Needed: 1,200 a year, four to each floor-scrubbing robot. Two parallel pairs of these arms carry the trailing squeegee while it is raised and lowered.

Take the fixed pivot as datum. The moving pivot is 140 mm away and swings from 12° above level to 21° below, where the floor dips. Each pivot is an 8 mm shoulder screw with 10 mm between its head and the plate it is screwed into. On it runs a plastic bush for a 10 mm bore, 9.5 mm long including a 1 mm flange. The pair's other arm runs parallel, 35 mm above or below.

If the squeegee snags at full drive, one arm takes 2,400 N lengthwise. If it is pressed against a wall in a turn, 360 N acts sideways on the moving end, with both ends held square. Dirty water and detergent run over it constantly.

Sideways load sets the thickness. With both ends held square, 360 N over half of 140 mm gives 25,200 N·mm at the eye, where 14 mm of metal is left beside the bore. At 7.94 mm thick that is 171 MPa, inside 304's yield of about 205. The next plate down, 6.35 mm, would reach 268 MPa. The lengthwise 2,400 N adds only 22 MPa.

The same thickness leaves the bush 0.6 mm proud, so the screw's head meets the bush and not the arm. The bush is 0.5 mm shorter than the 10 mm under the head, so the screw clamps nothing and the arm turns freely.

The shape is a 16 mm bar with 24 mm round eyes, blended by 10 mm fillets, which stays clear of the pair's other arm. It is laser-cut from stainless plate, so it needs no coating that would wear or fill the bores. These are reamed to 10 mm for the pressed bushes, and tumbling takes off the edges.

The model, in FreeCAD:

```python
"""Squeegee link."""

import math

import FreeCAD as App
import Part
from FreeCAD import Vector

LINK_T = 7.94
SQUEEGEE_LINK = 140


def pierce(outline, points, d):
    """Round holes in the sketch at hand."""
    discs = [
        Part.Face(Part.Wire(Part.makeCircle(d / 2, Vector(u, 0, v), Vector(0, 1, 0))))
        for u, v in points
    ]
    return outline.cut(discs)


length = SQUEEGEE_LINK
eye_r = 12
half_width = 8
neck_r = 10

# Neck fillet at the upper left, tangent to the eye and to the bar's edge
neck_z = half_width + neck_r
centre = Vector(math.sqrt((eye_r + neck_r) ** 2 - neck_z ** 2), 0, neck_z)
on_eye = centre * (eye_r / (eye_r + neck_r))
on_bar = Vector(centre.x, 0, half_width)
middle = centre + ((on_eye + on_bar) * 0.5 - centre).normalize() * neck_r


def below(p):
    return Vector(p.x, p.y, -p.z)


def far(p):
    return Vector(length - p.x, p.y, p.z)


edges = [
    Part.Arc(below(on_eye), Vector(-eye_r, 0, 0), on_eye),
    Part.Arc(on_eye, middle, on_bar),
    Part.LineSegment(on_bar, far(on_bar)),
    Part.Arc(far(on_bar), far(middle), far(on_eye)),
    Part.Arc(far(on_eye), Vector(length + eye_r, 0, 0), below(far(on_eye))),
    Part.Arc(below(far(on_eye)), below(far(middle)), below(far(on_bar))),
    Part.LineSegment(below(far(on_bar)), below(on_bar)),
    Part.Arc(below(on_bar), below(middle), below(on_eye)),
]
outline = Part.Face(Part.Wire([e.toShape() for e in edges]))
outline = pierce(outline, [(0, 0), (length, 0)], 10)

outline.translate(Vector(0, -LINK_T / 2, 0))
bar = outline.extrude(Vector(0, LINK_T, 0))

result = bar
Part.show(result)
```
